Job: hold an inspection camera on the tilt motor of a drone's gimbal, stiffly enough for a long zoom. 100 a year, outdoors.

Datum is the tilt axis and the motor's flat end face. The camera is 107 mm wide along the axis, 86 deep, 76 high, and weighs 0.68 kg. It is centred on the axis in height, and its near side is 6 mm from the motor face. It has 1/4-20 sockets, 10 mm deep, 4.5 mm behind the axis: one in the top, 64 mm from the motor face, and one in the base, 39 mm from it.

The motor face has four M3 threads, 13 mm above and below the axis and 6 mm before and behind it. A 12.94 mm shaft head stands 2 mm out of its middle.

A motion sensor, 23 mm along the axis by 36, will be glued below the camera, centred 61 mm from the motor face and 3 mm before the axis. It must move exactly with the camera. Hard landings reach 3 g.

The camera can be held only by its top and base, and the motor is at its side, so the cradle is a C. I mill it from one block of 6061: a joint at either corner would cost stiffness.

The back has 6 mm of room. I make it 5.5 mm thick and 30 mm wide, and countersink its four M3 holes so that no head touches the camera. A 13 mm hole clears the shaft head by 0.06 mm, and so centres the cradle on it. At 3 g the camera pulls with 20 N, 59.5 mm out, or 1,190 N mm. Across the hole that is 1,190 / (17 × 5.5² / 6) = 14 MPa, so stiffness sets the size.

Two jaws, 8 mm thick, stand 76.1 mm apart, so the camera slides in and the screws close 0.1 mm. Near the back they are relieved by 2 mm, and the camera seats only on the pads round and beyond its sockets. Countersunk 1/4-20 screws stay flush. Their heads are 82° and up to 13.5 mm across, and so are the countersinks. In one of 90°, like those of the M3 screws, a head would stand 4° off the wall and bear only on the edge of its hole. The lower countersink ends 3.75 mm short of the sensor, which gets a flat seat on the jaw's underside for all but its front 6 mm.

The part in OpenSCAD (millimetres):

```openscad
/* Camera cradle. x runs along the tilt axis, with the motor face at x = -45; y is up and z forward. */

$fn = 96;
eps = 0.01;

TILT_FACE = -45;
CAMERA_Y = 4.5;
DRIVE_SCREW = [6, 13];
SHAFT_HEAD = 13;
CAMERA = [107, 86, 76];
CRADLE_W = 30;
CRADLE_T = 5.5;
CRADLE_JAW = 8;
CRADLE_END = 31;
CAMERA_SCREWS = [[1, 19], [-1, -6]];  // side, x
M3_FREE = 3.2;
M3_SUNK = 6.8;
// 1/4-20 countersunk; the last is its head's angle
CAMERA_SCREW_FREE = 6.6;
CAMERA_SCREW_HEAD = 13.5;
CAMERA_SCREW_SINK = 82;

h = CAMERA[2] / 2 + 0.05;
inner = TILT_FACE + CRADLE_T;

function unit(v) = v / norm(v);
function reversed(list) = [for (k = [len(list) - 1 : -1 : 0]) list[k]];

// The points of an arc of radius r in the corner p, between the directions a and b.
function corner(p, a, b, r) =
    r == 0 ? [p] :
    let (
        half = acos(a * b) / 2,
        centre = p + unit(a + b) * r / sin(half),
        start = p + a * r / tan(half) - centre,
        from = atan2(start.y, start.x),
        sweep = sign(b.x * a.y - b.y * a.x) * (180 - 2 * half),
        steps = ceil($fn * abs(sweep) / 360)
    )
    [for (k = [0 : steps])
        let (t = from + sweep * k / steps)
        centre + r * [cos(t), sin(t)]];

// A face inside straight edges through [x, y, corner radius].
module outline(points) {
    n = len(points);
    spots = [for (p = points) [p.x, p.y]];
    polygon([for (k = [0 : n - 1])
        each corner(spots[k],
                    unit(spots[(k + n - 1) % n] - spots[k]),
                    unit(spots[(k + 1) % n] - spots[k]),
                    points[k][2])]);
}

// A hole from the origin along z, with a chamfer of sink degrees at its mouth.
module hole(d, depth, lead, sink = 90) {
    rotate_extrude()
        polygon([
            [0, -eps],
            [d / 2 + lead + eps * tan(sink / 2), -eps],
            [d / 2, lead / tan(sink / 2)],
            [d / 2, depth + eps],
            [0, depth + eps]
        ]);
}

// One jaw's side of the outline, from the inner corner round to the motor face.
function jaw(s, screw_x) =
    let (boss = screw_x - 12)
    [for (p = [
        [inner, h + 2, 4.2],
        [boss - 6, h + 2, 6],
        [boss, h, 0],
        [CRADLE_END, h, 0],
        [CRADLE_END, h + CRADLE_JAW, 2],
        [TILT_FACE + 8, h + CRADLE_JAW, 3],
        [TILT_FACE, h, 3]
    ]) [p.x, s * p.y, p[2]]];

upper = jaw(CAMERA_SCREWS[0][0], CAMERA_SCREWS[0][1]);
lower = jaw(CAMERA_SCREWS[1][0], CAMERA_SCREWS[1][1]);

module cradle() {
    difference() {
        linear_extrude(CRADLE_W, center = true)
            outline(concat(upper, reversed(lower)));

        translate([TILT_FACE, 0, 0])
            rotate([0, 90, 0])
                hole(SHAFT_HEAD, CRADLE_T, lead = 0.4);

        for (z = [-1, 1] * DRIVE_SCREW[0], y = [-1, 1] * DRIVE_SCREW[1])
            translate([inner, y, z])
                rotate([0, -90, 0])
                    hole(M3_FREE, CRADLE_T, lead = (M3_SUNK - M3_FREE) / 2);

        for (screw = CAMERA_SCREWS)
            translate([screw[1], screw[0] * (h + CRADLE_JAW), -CAMERA_Y])
                rotate([screw[0] * 90, 0, 0])
                    hole(CAMERA_SCREW_FREE, CRADLE_JAW,
                         lead = (CAMERA_SCREW_HEAD - CAMERA_SCREW_FREE) / 2,
                         sink = CAMERA_SCREW_SINK);
    }
}

cradle();
```
